If our survey boat fills with water, her stern must not hang down: two thrusters, 1.8 kg together, sit right behind the transom. Please design the buoyancy for the stern, one set per boat.

x is from the stern, z from the skeg soles. The space starts ahead of a plate on the transom, whose inner face is at x 27 or less. It ends at x 150, where the electronics begin. The floor is level at z 119 in both quarters, from about 110 mm off the middle outwards, and on a ledge across the stern as far forward as about x 48; between these it drops into the centre hull. The deck's underside is at z 225 or higher. The hull's sides are about 185 mm off the middle at x 60 and 205 at x 116.

Two plug connections for the motor leads hang at x 105, 50 mm to each side of the middle, z 150, with leads above and below. They must stay reachable from ahead. It will sit in bilge water at times, and has to go in before the deck is on.

Closed-cell foam keeps its lift when it sits in water or gets holed, which an air box does not. The block is a U in plan. A strip from x 40 to 70 runs right across behind the motor leads, and two arms run forward to x 116 in the quarters, from 96 mm off the middle outwards. The bay between the arms is 192 mm wide, so both plugs hang free and can be reached from ahead.

It is 98 mm thick, from the floor to about z 217. The plan area is about 18,400 mm², which makes 1.8 litres: 1.8 kg of lift before its own weight, right beside the thrusters it has to carry.

The outer edges follow the widening hull in straight cuts. Top and bottom are flat and the walls upright, so a router cuts it from a slab in one outline, with 12 mm corners.

The model, in build123d:

```python
"""Stern foam. Fills both quarters and carries the thrusters when she is swamped. The phase leads hang between its arms.

x runs forward from the stern; z = 0 is the middle of the block's thickness, which sits 168 above the skeg soles.
"""

from build123d import *

FOAM_H = 98
STERN_FOAM = [(40, 0), (40, 160), (78, 178), (116, 202), (116, 96), (70, 96), (70, 0)]  # half outline


def sided(point, side):
    return (point[0], side * point[1], *point[2:])


with BuildPart() as foam:
    with BuildSketch() as plan:
        Polygon(*(sided(p, -1) for p in STERN_FOAM[1:-1]), *STERN_FOAM[-2:0:-1], align=None)
        fillet(plan.vertices(), 12)
    extrude(amount=FOAM_H / 2, both=True)

result = foam.part
```
